Water for the mop runs along an open trough in the ABS chassis and drips out through four 1 mm holes in its floor. Your part closes the trough and brings the water in. Datum: floor under the robot's centre, x right, y forward, z up.

The trough's walls end at z 15. Outside it spans x -60 to 66 and is 7.2 mm wide, centred on y -59.5, with 3 mm corner radii; its walls are 1.6 mm thick. A silicone hose of 3 mm bore and 5 mm outside diameter arrives from the right along x, centred on y -59.5, z 28. It ends at x 67.

The pump works in bursts at about 10 kPa. The joint to the chassis is never opened, and a leak would reach the electronics. 50,000 are needed each year.

Pressure is small here: 10 kPa on the trough's 123 x 4 mm opening lifts the bar with 5 N. What matters is that the long seam is tight. I mould the bar in ABS, the chassis' own plastic, and weld it on by ultrasound. A ridge 0.4 mm high follows the middle of the trough's wall and melts into it, and a shallow step underneath drops into the trough to centre the bar.

The plate covers the walls exactly and is 1.6 mm thick. At its right end, at x 61, a 6 mm riser climbs to the hose's height, so the hose runs straight and can't kink. Its 2.6 mm bore opens into the trough.

From the riser a barb points right to x 72, so 5 mm of it sits in the hose. It tapers to 3.3 mm at the tip, which stretches the 3 mm hose and seals without a clip. A slide forms the barb and its 1.6 mm bore.

The part in OpenSCAD (millimetres):

```openscad
// Drip bar. The lid of the trough in the chassis, with the riser and barb that feed it.

$fn = 96;
eps = 0.01;

WALL = 2;
THIN = 1.6;
DRAFT = 1;
// ridge that melts in an ultrasonic weld
DIRECTOR_W = 0.8;
DIRECTOR_H = 0.4;
DIRECTOR_SLOPE = 38;
WATER_Y = -59.5;
WATER_Z = [19, 28];
DRIP_X = [-60, 66];
DRIP_TOP = 15;
TROUGH_R = 3;  // corners of the trough
TROUGH_W = 7.2;

RISER_X = DRIP_X[1] - 5;
BARB_END = DRIP_X[1] + 6;

function lean(height, draft = DRAFT) = height * tan(draft);

// lays the barb and its bore along x: their x, y, z are the robot's y, z, x
module side() {
    rotate([90, 0, 90]) children();
}

// A round boss or core of diameter d at z0, which leans in toward z1.
module post(d, z0, z1, at = [0, 0], draft = DRAFT) {
    translate([at[0], at[1], z0])
        cylinder(h = z1 - z0, r1 = d / 2, r2 = d / 2 - lean(z1 - z0, draft));
}

module pin(d, z0, z1, at = [0, 0]) {
    post(d, z0, z1, at, 0);
}

// The trough's outline, inset at z0; its sides lean in toward z1 by the draft.
module trough_shape(inset, z0, z1, draft = 0) {
    r0 = TROUGH_R - inset;
    r1 = r0 - lean(abs(z1 - z0), draft);
    hull()
        for (x = [DRIP_X[0] + TROUGH_R, DRIP_X[1] - TROUGH_R], s = [-1, 1])
            translate([x, WATER_Y + s * (TROUGH_W / 2 - TROUGH_R), min(z0, z1)])
                cylinder(h = abs(z1 - z0), r1 = z1 > z0 ? r0 : r1, r2 = z1 > z0 ? r1 : r0);
}

// The energy director of a lid: a ridge along the trough's outline, whose crest stands on the rim.
module director(inset, rim) {
    root = rim + DIRECTOR_H + eps;
    over = lean(eps, DIRECTOR_SLOPE);
    difference() {
        trough_shape(inset - DIRECTOR_W / 2 - over, root, rim, DIRECTOR_SLOPE);
        trough_shape(inset + DIRECTOR_W / 2 + 2 * over, root + eps, rim - eps, -DIRECTOR_SLOPE);
    }
}

module riser_bore() {
    post(2.6, DRIP_TOP - 1, WATER_Z[1] + 1.5, [RISER_X, WATER_Y]);
}

module bar() {
    y = WATER_Y;
    z = WATER_Z[1];
    face = DRIP_TOP + DIRECTOR_H;
    difference() {
        union() {
            trough_shape(0, face, DRIP_TOP + WALL);
            trough_shape(THIN + 0.1, DRIP_TOP - 0.4, face + eps);
            director(THIN / 2, DRIP_TOP);
            post(6, face, z + 3, [RISER_X, y]);
            side() post(3.7, RISER_X, BARB_END, [y, z]);
        }
        riser_bore();
        side() pin(1.6, RISER_X, BARB_END + eps, [y, z]);
    }
}

bar();
```
